This part holds a 220 g loudspeaker down on a rover's plywood deck.

Requirements, with the speaker's axis and the rear shoulder of its magnet can as datum:
- The can is 58 mm in diameter and 28 long. Its front end is rounded by 2 mm.
- The axis lies 13.5 mm above the deck. The can rests on the two edges of an opening in the deck, 51 mm apart.
- The deck is 6 mm thick and reaches 49 mm to each side. It has a 2 mm pilot hole, for a 2.9 × 9.5 mm tapping screw, 37 mm to each side, 4 mm ahead of the shoulder.
- The speaker must neither rattle nor lift when the rover is put down at 5 g, which is 11 N.
- The front end of the can is free during assembly.
- One piece is wanted, without tooling.

A band over the can presses it into the deck's opening, which already locates it sideways. I cut a strip of 1.5 mm 5052-H32 aluminium by laser, bend the feet on a brake and roll the middle to the can's 29 mm radius. This alloy takes the 1.5 mm inside bends, and no tool has to be made.

The band is 26 mm wide, which is the can's straight length before its rounded end. It wraps about 15 degrees below the middle on each side, so it grips the can and has to be slid on from the front.

The feet stand 1 mm above the deck. The two tapping screws therefore pull the band tight before the feet can touch. They pass 3.4 mm holes, and the feet end 42 mm from the axis, well inside the deck's edge. The screw sits 4 mm from the foot's rear edge, so I count only 4 + 6.4 = 10.4 mm of the foot's width, a section modulus of 10.4 × 1.5² / 6 = 3.9 mm³. With 5.5 N on each foot, bending at its root is 5.5 × 6.4 / 3.9 = 9 MPa, and the alloy yields at 160 MPa or more. The screws can pull much harder than that: from about 160 × 3.9 / 6.4 = 98 N the foot bends for good. They are tightened only until the speaker sits firm, with the gap under the feet still open.

The part in CadQuery (millimetres):

```python
"""Speaker strap.

x runs forward from the can's rear shoulder, y to the left from the speaker's axis,
and z up from the underside of the feet, which lies 12.5 mm below that axis.
"""

import math
import cadquery as cq

M3_CLEAR = 3.4
TYRE_D = 67
AXLE_Z = TYRE_D / 2
GEAR_H = 22
LOWER_TOP = AXLE_Z - GEAR_H / 2
PILLAR_L = 25
WOOD = 6
DECK_Z = LOWER_TOP + PILLAR_L
DECK_TOP = DECK_Z + WOOD
SPEAKER_Z = 67
CAN_R = 29
STRAP_T = 1.5
STRAP_W = 26
STRAP_BEND = 1.5
STRAP_FLAT = 1.5
STRAP_HALF = 42
STRAP_CORNER = 3
STRAP_HOLE, STRAP_GAP = (4, 37), 1  # its feet stand off the deck, so that the screws draw it onto the can
STRAP_DROP, STRAP_R = SPEAKER_Z - DECK_TOP - STRAP_GAP, CAN_R
STRAP_KNEE = (STRAP_R + STRAP_T + STRAP_BEND, -STRAP_FLAT)  # from the speaker's axis to that of a foot's bend, before the wrap
STRAP_UNDER = math.asin((STRAP_DROP - STRAP_T - STRAP_BEND) / math.hypot(*STRAP_KNEE)) + math.atan2(STRAP_KNEE[1], STRAP_KNEE[0])  # its wrap below the middle
STRAP_ROOT = STRAP_KNEE[0] * math.cos(STRAP_UNDER) + STRAP_KNEE[1] * math.sin(STRAP_UNDER)
SIDES = (-1, 1)


def flank(r, along):
    """The point at radius r where the wrap ends, moved along the flat below it."""
    c, s = math.cos(STRAP_UNDER), math.sin(STRAP_UNDER)
    return r * c - along * s, STRAP_DROP - r * s - along * c


(waist_y, waist_z), (knee_y, knee_z) = (flank(STRAP_R, a) for a in (0, STRAP_FLAT))
(outer_waist_y, outer_waist_z), (outer_knee_y, outer_knee_z) = (flank(STRAP_R + STRAP_T, a) for a in (0, STRAP_FLAT))

strap = (
    cq.Workplane("YZ")
    # the underside of the feet and the inside of the wrap
    .moveTo(-STRAP_HALF, 0)
    .lineTo(-STRAP_ROOT, 0)
    .tangentArcPoint((-knee_y, knee_z), relative=False)
    .lineTo(-waist_y, waist_z)
    .threePointArc((0, STRAP_DROP + STRAP_R), (waist_y, waist_z))
    .lineTo(knee_y, knee_z)
    .tangentArcPoint((STRAP_ROOT, 0), relative=False)
    .lineTo(STRAP_HALF, 0)
    # and back over the outside
    .lineTo(STRAP_HALF, STRAP_T)
    .lineTo(STRAP_ROOT, STRAP_T)
    .tangentArcPoint((outer_knee_y, outer_knee_z), relative=False)
    .lineTo(outer_waist_y, outer_waist_z)
    .threePointArc((0, STRAP_DROP + STRAP_R + STRAP_T), (-outer_waist_y, outer_waist_z))
    .lineTo(-outer_knee_y, outer_knee_z)
    .tangentArcPoint((-STRAP_ROOT, STRAP_T), relative=False)
    .lineTo(-STRAP_HALF, STRAP_T)
    .close()
    .extrude(STRAP_W)
    .edges("|Z")
    .fillet(STRAP_CORNER)
)
holes = (
    cq.Workplane("XY")
    .pushPoints([(STRAP_HOLE[0], s * STRAP_HOLE[1]) for s in SIDES])
    .circle(M3_CLEAR / 2)
    .extrude(STRAP_T)
)

result = strap.cut(holes)
```
